This conductor takes one 6 kV phase from below a fuse to a bushing in the rear wall. The current is 6 A.

Datum: the M10 axis of a post insulator, at its front face. A fuse clip and a contact are bolted on in front of the conductor there; they need backing for 47.5 mm above and below the axis. The bushing's stem ends 501 mm behind and 542.5 mm higher, facing forward, also M10.

The insulator stands on an earthed rail that starts 120 mm behind the datum, is 30 mm deep and reaches 40 mm below the axis. An earthed hub, 45 mm in diameter, has its axis 44 mm in front and 272.5 mm below. Keep at least 90 mm from both. Make 360 a year.

The straight way back is blocked by the earthed rail, so the bar goes down, under it and up again. The level run has its top face 137.5 mm below the datum. That leaves 97.5 mm to the rail. The hub below stays more than 110 mm away.

Aluminium 6101-T6 carries 6 A without effort: 40 x 8 = 320 mm² gives 0.02 A/mm². Copper would only add weight and cost.

Three sides in one plane need just two bends, with a 20 mm inside radius so that the hard temper does not crack. The front end runs 50 mm above the axis and backs the clip and contact fully. An 11 mm hole at each end takes the M10 bolt. Flat bar is bent and drilled. It stays bare, so its joints with copper are greased against corrosion.

CAD program (build123d, mm):

```python
"""Outgoing bar. y runs to the rear from the bar's front face, 8 mm in front of the datum; z runs up from the datum's axis."""

from build123d import *

HV_WALL_Y = 1650
SWITCH_Y = 1100
POST_H, BAR_W, BAR_T, BAR_BEND = 120, 40, 8, 20  # same section as the bars ahead of the fuse, which are made for 16 kA peak
FACE_Y = -POST_H - BAR_T  # front of the bars, on which the jaws stand
JAW_OFF = 32.5
CONTACT_UP = 36
BLADE_PIVOT = (FACE_Y - CONTACT_UP, 1280)
FUSE_BODY = 292
FUSE_CAP_L = 33
MID_POST_Z = BLADE_PIVOT[1] - JAW_OFF
LOW_POST_Z = MID_POST_Z - FUSE_BODY - FUSE_CAP_L - 2 * JAW_OFF
RETURN_Z = 712  # where the outgoing bars pass back under the lowest rail
WALL_BUSHING_Z = 1400
WALL_STEM_L = 330
BUSHING_PLATE = (660, 200, 8)
WALL_BUSHING_Y = HV_WALL_Y - BUSHING_PLATE[2] / 2
CLEAR = {4: 4.5, 5: 5.5, 6: 6.6, 8: 9, 10: 11, 12: 13.5}
X, Y, Z = Vector(1, 0, 0), Vector(0, 1, 0), Vector(0, 0, 1)
CUT = Mode.SUBTRACT


def sweep_straight(sketch, axis, start, end, mode=Mode.ADD):
    plane, way = {"X": (Plane.YZ, X), "Y": (Plane.XZ, Y), "Z": (Plane.XY, Z)}[axis]
    extrude(Pos(way * start) * plane.location * sketch, amount=end - start, dir=way, mode=mode)


def outline(points):
    """A polygon; a third number in a point rounds that corner."""
    with BuildSketch(mode=Mode.PRIVATE) as sketch:
        with BuildLine():
            Polyline([p[:2] for p in points], close=True)
        make_face()
        for u, v, radius in (p for p in points if len(p) == 3):
            fillet(sketch.vertices().sort_by_distance((u, v, 0))[0], radius)
    return sketch.sketch


def prism(axis, points, start, end, mode=Mode.ADD):
    sweep_straight(outline(points), axis, start, end, mode)


def rounds(axis, d, centres, start, end, mode=Mode.ADD):
    with BuildSketch(mode=Mode.PRIVATE) as sketch:
        with Locations(*centres):
            Circle(d / 2)
    sweep_straight(sketch.sketch, axis, start, end, mode)


def holes(axis, d, centres, start, end):
    rounds(axis, d, centres, start, end, CUT)


def fold(axis, line, t, start, end, radius=None):
    """Sheet folded along a line; the metal lies to its left. A third number is that bend's inside radius."""
    radius = radius or t
    ways = [(Vector(*b[:2]) - Vector(*a[:2])).normalized() for a, b in zip(line, line[1:])]
    near, far = [], []
    for point, a, b in zip(line, ways[:1] + ways, ways + ways[-1:]):
        shift = Z.cross(a + b) * (t / (1 + a.dot(b)))
        turn, r = a.cross(b).Z, point[2] if len(point) == 3 else radius
        radii = ([], []) if abs(turn) < 1e-9 else ([r + t], [r]) if turn > 0 else ([r], [r + t])
        near.append((*point[:2], *radii[0]))
        far.append((point[0] + shift.X, point[1] + shift.Y, *radii[1]))
    prism(axis, near + far[::-1], start, end)


ORIGIN = [(0, 0)]


def bent_bar(axis, line, t=BAR_T, radius=BAR_BEND):
    fold(axis, line, t, -BAR_W / 2, BAR_W / 2, radius)


def outgoing_line():
    """From the lowest post, back under its rail and up to the wall bushing."""
    back, low, top = WALL_BUSHING_Y - WALL_STEM_L / 2 - SWITCH_Y - FACE_Y, RETURN_Z - LOW_POST_Z, WALL_BUSHING_Z - LOW_POST_Z
    return [(0, 50), (0, low), (back, low), (back, top + BAR_W / 2)]


back, end = outgoing_line()[-1]
with BuildPart() as part:
    bent_bar("X", outgoing_line())
    holes("Y", CLEAR[10], ORIGIN, 0, BAR_T)
    holes("Y", CLEAR[10], [(0, end - BAR_W / 2)], back - BAR_T, back)

result = part.part
```
